- Sets the height of a small belt pulley above the upper bearing of a knife spindle, and turns with both.
- Spindle diameter: 7.98 mm.
- From the bearing's top face to the underside of the pulley's hub: 5 mm.
- The bearing's inner ring is 9.9 mm across; its fixed outer ring begins at 10.5 mm.
- On the way the sleeve passes through a 12 mm hole in a fixed plate.
- Axial load below 30 N; up to 600 rpm in either direction.
- Room indoors, with paper dust. 120 a year.

The sleeve may touch only what turns. An outside diameter of 10 mm covers the whole inner ring, stays clear of the outer ring by a quarter of a millimetre all round, and leaves 1 mm to the plate's hole. A stock washer for 8 mm would be far too wide.

The bore is 8.1 mm, so it slips over the spindle without forcing. That leaves a wall of just under 1 mm and 27 mm² of section, pressed to about 1 MPa by 30 N.

Paint 0.06 mm thick would use up the 0.12 mm of play on the spindle. Zinc plate of 0.008 mm would still fit, but stainless 303 needs no coat indoors, so the sleeve is made of that and left bare. It is drilled from bar, parted off at 5 mm and tumbled, because a burr on the end would tilt the pulley or reach the outer ring.

The part in build123d (millimetres):

```python
"""Spindle sleeve."""

from build123d import *

KNIFE_BELT_W = 6
PULLEY_RIM = 2
KNIFE_HUB = 6
B148 = (8, 14, 4)
SPACER_PLAY = 0.1
HOLDER_Z = 872
HOLDER_H = 30
LIFT_Z = HOLDER_Z + HOLDER_H
LIFT_T = 4
SPINDLE_STEP_D = 10
KNIFE_BELT_Z = LIFT_Z + LIFT_T + 1 + KNIFE_HUB + PULLEY_RIM + KNIFE_BELT_W / 2
KNIFE_HUB_Z = KNIFE_BELT_Z - KNIFE_BELT_W / 2 - PULLEY_RIM - KNIFE_HUB
SPINDLE_SLEEVE = (B148[0] + SPACER_PLAY, SPINDLE_STEP_D, KNIFE_HUB_Z - LIFT_Z)


def disc(d, z0, z1, mode=Mode.ADD):
    with Locations((0, 0, (z0 + z1) / 2)):
        Cylinder(d / 2, abs(z1 - z0), mode=mode)


def ring(bore, outside, height):
    with BuildPart() as sleeve:
        disc(outside, 0, height)
        Hole(bore / 2)
    return sleeve.part


result = ring(*SPINDLE_SLEEVE)
```
